Design the cover for the head of a UV-C disinfection robot. It hides cameras, antennas and lamp ends, and is lifted off by hand whenever a lamp is changed. Heights are from the cover's lower rim, on the tower's axis.

Inside it:
- a metal plate 237 mm across, its top face at 33;
- four cameras reaching radius 118.5, up to 59. Their lens barrels come down to 0, and only the glass may show below the rim;
- antennas at radius 72, up to 85, which must work through the cover.

At the top:
- a flat support disc, 80 mm across, at 102.5;
- a 48 mm threaded neck on its axis, 10 mm high. A 62 mm round housing screws on to it and clamps the cover, and needs at least 6 mm of thread.

It meets UV-C from below, daily wiping and leaning hands. -15 to 45 °C. 300 a year.

Radio has to pass, which rules out metal. I mould the cover in ASA, 2.5 mm thick, and paint it inside and out, because the lamps' UV-C would attack the bare plastic.

The shape is a plain pot that leaves a simple two-plate tool: 246 mm across the rim, 105 mm high, with 1 degree of draft inside and out. Even with the draft there is about 1 mm beside the cameras and 1.4 mm beside the plate. A leaning hand therefore pushes the wall against the plate before it can bend far.

The top edge is rounded to 28 mm, which is easy to wipe and stiffens the corner. The top lies on the support disc, and a 48.6 mm hole lets the neck through. At 2.5 mm thick it leaves 7.5 mm of the neck above it for the housing.

Nothing is fixed or wired to the cover, so with the housing unscrewed it lifts straight off.

The part in CadQuery (millimetres):

```python
"""Cap. Plastic, so that the antennas work through it. Nothing is wired to it: with the turret unscrewed it lifts off, and frees the tubes."""

import math
import cadquery as cq

CAP_D = 246
CAP_H = 105
CAP_R = 28
CAP_DRAFT = 1
CAP_T = 2.5
NECK_D = 48


def cap_body(wall=0.0):
    """The cap as a solid, or with a wall the room inside it."""
    rim, high, draft = CAP_D / 2 - wall, CAP_H - wall, math.tan(math.radians(CAP_DRAFT))
    return (
        cq.Workplane("XZ")
        .polyline([(0, 0), (rim, 0), (rim - high * draft, high), (0, high)])
        .close()
        .revolve(360, (0, 0), (0, 1))
        .faces(">Z")
        .edges()
        .fillet(CAP_R - wall)
    )


outside, room = cap_body(), cap_body(CAP_T)
result = (
    outside.cut(room)
    .faces(">Z")
    .workplane(origin=(0, 0, 0))
    .hole(NECK_D + 2 * 0.3)
)
```
